Two voltage regulators in a cassette deck need cooling from outside the case, since other units cover its top. Allow 4 W for the pair, in a room at 35 °C; the metal should stay below 70 °C, because people reach behind the deck.

Datum: the centre of a 44 × 36 mm opening in the upright rear panel, x across, z up. The part lies against the panel's outer face, held by two M3 screws from inside at x ±36, z 0. The regulators (insulated TO-220) reach through the opening and bolt flat to it with M3 screws at x ±12, z 6.

Free room is 55 mm to either side, 28 mm up, 30 mm down and 40 mm back from the panel. We build 10,000 decks a year.

Air behind the deck moves only by its own warmth, so the fins stand upright. A constant section with fins is an extrusion: 6063-T6, sawn to 52 mm, tapped and anodised black, which helps it radiate.

Thirteen fins, 13.5 mm deep and 2.4 mm thick, stand 8 mm apart on a 4.5 mm base, 98.4 mm wide. They offer about 0.023 m². At an assumed 6 W/m²K, 4 W warms the sink by 4 / (0.023 × 6) = 29 K, to about 64 °C. That needs a test, as the margin is small.

The 5.6 mm gaps are 2.4 times as deep as they are wide, which leaves the extrusion die with sturdy tongues.

All four M3 holes fall midway between fins at this pitch. They can therefore be tapped right through the base, and a long screw ends in free air. The base's flat inner face takes both the panel and the regulators.

The model, in FreeCAD:

```python
"""Heat sink."""

import FreeCAD as App
import Part
from FreeCAD import Vector

SINK_H = 52
SINK_BASE = 4.5
FINS = 13
FIN_PITCH = 8
FIN = (2.4, 13.5)
SINK_SCREWS, REGULATORS, REGULATOR_Z = (-36, 36), (-12, 12), 6

SINK_HOLES = [(x, 0) for x in SINK_SCREWS] + [(x, REGULATOR_Z) for x in REGULATORS]

width = (FINS - 1) * FIN_PITCH + FIN[0]

fins = [
    Part.makeBox(*FIN, SINK_H, Vector(-width / 2 + i * FIN_PITCH, SINK_BASE, -SINK_H / 2))
    for i in range(FINS)
]

holes = [
    Part.makeCylinder(3 / 2, SINK_BASE, Vector(x, 0, z), Vector(0, 1, 0))  # M3
    for x, z in SINK_HOLES
]

sink = Part.makeBox(width, SINK_BASE, SINK_H, Vector(-width / 2, 0, -SINK_H / 2))
sink = sink.multiFuse(fins).removeSplitter()
long_edges = [e for e in sink.Edges if abs(e.tangentAt(e.FirstParameter).z) > 0.99]
sink = sink.makeFillet(0.8, long_edges)
sink = sink.cut(holes)

result = sink
Part.show(result)
```
